Datum: centre of the underside; x forwards, z up.

- Lower half of a toy robot's controller.
- Cover: 90 mm square, meets it at z = 10.
- Circuit board: x from -42.8 to 40, y from -40 to 40, corners rounded 2; 1.6 thick, top at z = 7.6, pins reaching 1 below it. Holes for 2.2 mm screws at (-26, ±30) and (34, ±15).
- Display: its back is at z = 13.7 and must bear a 5 N finger. The board has 3.6 mm holes for supports at (-26.4, -19.5), (-26.4, 9.9), (-3.5, 19.5), (29, 8.2) and (29, -19.5).
- Three posts with system studs below: (-7.5, ±22.5) and (22.5, -7.5).
- Cable clips slide up the side walls at x = -7.5 and 37.5.
- Grooves: 4.1 round, centred 2.2 deep, 3 slot.
- Rear sockets at y = -18, 0 and 16, standing on the board: openings 15.4 wide and 7.6 high, 12 and 2.4, 8.6 and 4.4.
- Extension headers at x = -26 in both side walls, standing on the board: openings 9.6 wide and 5.6 high.
- The board needs air.
- 10,000 a year.

Grooves decide this part. Four run under the floor on the 15 mm grid, so the controller slides onto its posts, and upright ones in the front and side walls take clips and other blocks. The walls are only 1.6 mm, so a rib about 4.4 mm deep stands behind each groove. The grooves are flattened at 3 mm, which leaves about 1.4 mm. Above the floor ribs 1.6 mm remains to the board, enough for its 1 mm pins.

Five posts of 3.2 mm pass through the board and carry the display directly, so a finger's push never bends the board.

Four bosses support the board at z = 6. Screws enter from below, with their heads sunk 4.3 mm, and 1.7 mm of plastic stays under each head. They pass through the board into the cover, so one set of screws holds all three.

It is injection moulded in ABS, with slides for the walls and grooves. Seven slots in the front wall let air in.

CAD program (CadQuery, mm):

```python
"""Controller base."""

import math
import cadquery as cq

EDGE = 0.2  # broken edges
DRAFT, FINE_DRAFT = 1, 0.6
GROOVE_D, GROOVE_AT, GROOVE_SLOT = 4.1, 2.2, 3  # round undercut, its centre under the face, its mouth
FLAT = 3
BOARD_T = 1.6
SOCKET_L = 8.1
MOUTH_L = 1.8
PORT_DEPTH = MOUTH_L + SOCKET_L
CASE_W, CASE_H, CASE_SEAM, CASE_WALL, CASE_CORNER = 90, 17.5, 10, 1.6, 1.5
CASE_RIB_W, CASE_RIB_H = 7, 4.4  # behind each groove
UNDER_GROOVES, FRONT_GROOVES, SIDE_GROOVES = (-22.5, -7.5, 7.5, 22.5), (-37.5, -22.5, 22.5, 37.5), (-37.5, -7.5, 7.5, 22.5, 37.5)
BOARD_TOP = CASE_H - PORT_DEPTH
CASE_SCREWS = ((-26, -30), (-26, 30), (34, -15), (34, 15))
CASE_SCREW_D = 2.2
CASE_SCREW_SEAT = 4.3
CASE_BOSS_D = 7.4
CASE_POST_D = 4.8
DISPLAY_T = 2.2
DISPLAY_POSTS, DISPLAY_POST_D = ((-26.4, -19.5), (-26.4, 9.9), (-3.5, 19.5), (29, 8.2), (29, -19.5)), 3.2  # they pass through the board and bear each touch
DISPLAY_UNDER = CASE_H - CASE_WALL - DISPLAY_T
EXTENSION_X, EXTENSION_W, EXTENSION_H = -26, 9.6, 5.6
REAR_PORTS = ((-18, 15.4, 7.6), (0, 12, 2.2), (16, 8.6, 4.4))  # USB host, memory card, USB client: y, width, height
VENTS, VENT_PITCH, VENT_W, VENT_H = 7, 3.6, 1.8, 1.8
X, Y, Z = cq.Vector(1, 0, 0), cq.Vector(0, 1, 0), cq.Vector(0, 0, 1)
BOTH = (-1, 1)


def on(origin, normal, along):
    """A place on a face: z is its normal, y the way that a groove or rib runs."""
    return cq.Location(cq.Plane(origin, along.cross(normal), normal))


def groove(length, depth=FLAT):
    """The room of a groove along y, under the face z = 0."""
    r, mouth = GROOVE_D / 2, GROOVE_SLOT / 2
    lip = -GROOVE_AT + math.sqrt(r**2 - mouth**2)
    floor = math.sqrt(r**2 - (depth - GROOVE_AT) ** 2)
    return (
        cq.Workplane("XZ")
        .moveTo(-mouth, 0)
        .lineTo(mouth, 0)
        .lineTo(mouth, lip)
        .threePointArc((r, -GROOVE_AT), (floor, -depth))
        .lineTo(-floor, -depth)
        .threePointArc((-r, -GROOVE_AT), (-mouth, lip))
        .close()
        .extrude(length / 2, both=True)
        .val()
    )


WALL_GROOVES = [(X, Y * y) for y in FRONT_GROOVES] + [(Y * s, X * x) for s in BOTH for x in SIDE_GROOVES]


def port_windows():
    """The windows for the extension headers and the rear sockets, which cross the seam."""
    windows = (
        cq.Workplane("XY", origin=(0, 0, BOARD_TOP))
        .pushPoints([(EXTENSION_X, s * CASE_W / 2) for s in BOTH])
        .box(EXTENSION_W, 2 * CASE_WALL + 0.8, EXTENSION_H, centered=(True, True, False))
    )
    for y, width, height in REAR_PORTS:
        windows = windows.union(
            cq.Workplane("XY", origin=(-CASE_W / 2, y, BOARD_TOP))
            .box(2 * CASE_WALL + 0.8, width, max(height, CASE_SEAM - BOARD_TOP), centered=(True, True, False))
        )
    return windows


under = BOARD_TOP - BOARD_T
base = (
    cq.Workplane("XY")
    .rect(CASE_W, CASE_W)
    .extrude(CASE_SEAM)
    .edges("|Z")
    .fillet(CASE_CORNER)
    .faces(">Z")
    .edges()
    .chamfer(EDGE)
)
base = base.cut(
    cq.Workplane("XY", origin=(0, 0, CASE_SEAM))
    .rect(CASE_W - 2 * CASE_WALL, CASE_W - 2 * CASE_WALL)
    .extrude(CASE_WALL - CASE_SEAM, taper=DRAFT)
)

# ribs
base = base.union(
    cq.Workplane("XY")
    .pushPoints([(0, y) for y in UNDER_GROOVES])
    .rect(CASE_W - 1, CASE_RIB_W)
    .extrude(CASE_RIB_H, taper=DRAFT)
)
rib_at = CASE_W / 2 - (CASE_RIB_H / 2 + 0.3)
base = base.union(
    cq.Workplane("XY")
    .pushPoints([(rib_at, y) for y in FRONT_GROOVES])
    .rect(CASE_RIB_H - 0.4, CASE_RIB_W)
    .extrude(CASE_SEAM, taper=DRAFT)
)
base = base.union(
    cq.Workplane("XY")
    .pushPoints([(x, s * rib_at) for s in BOTH for x in SIDE_GROOVES])
    .rect(CASE_RIB_W, CASE_RIB_H - 0.4)
    .extrude(CASE_SEAM, taper=DRAFT)
)
base = base.union(
    cq.Workplane("XY")
    .pushPoints([(CASE_W / 2 - 3, s * (CASE_W / 2 - 3)) for s in BOTH])
    .rect(CASE_RIB_H, CASE_RIB_H)
    .extrude(CASE_SEAM, taper=DRAFT)
)

# screw bosses and display posts
base = base.union(
    cq.Workplane("XY").pushPoints(CASE_SCREWS).circle(CASE_BOSS_D / 2).extrude(under, taper=DRAFT)
)
base = base.union(
    cq.Workplane("XY", origin=(0, 0, CASE_WALL))
    .pushPoints(DISPLAY_POSTS)
    .circle(DISPLAY_POST_D / 2)
    .extrude(DISPLAY_UNDER - CASE_WALL, taper=FINE_DRAFT)
)
base = base.cut(
    cq.Workplane("XY").pushPoints(CASE_SCREWS).circle(CASE_POST_D / 2).extrude(CASE_SCREW_SEAT, taper=DRAFT)
)
base = base.cut(
    cq.Workplane("XY").pushPoints(CASE_SCREWS).circle(CASE_SCREW_D / 2 + 0.1).extrude(CASE_SEAM)
)

# grooves
under_groove, wall_groove = groove(CASE_W), groove(CASE_SEAM)
for y in UNDER_GROOVES:
    base = base.cut(under_groove.moved(on(Y * y, Z * -1, X)))
for normal, at in WALL_GROOVES:
    base = base.cut(wall_groove.moved(on(normal * (CASE_W / 2) + at + Z * (CASE_SEAM / 2), normal, Z)))

# windows and vents
base = base.cut(port_windows())
base = base.cut(
    cq.Workplane("XY", origin=(CASE_W / 2, 0, CASE_SEAM - VENT_H))
    .rarray(1, VENT_PITCH, 1, VENTS)
    .box(2 * CASE_WALL + 0.8, VENT_W, VENT_H, centered=(True, True, False))
)

result = base
```
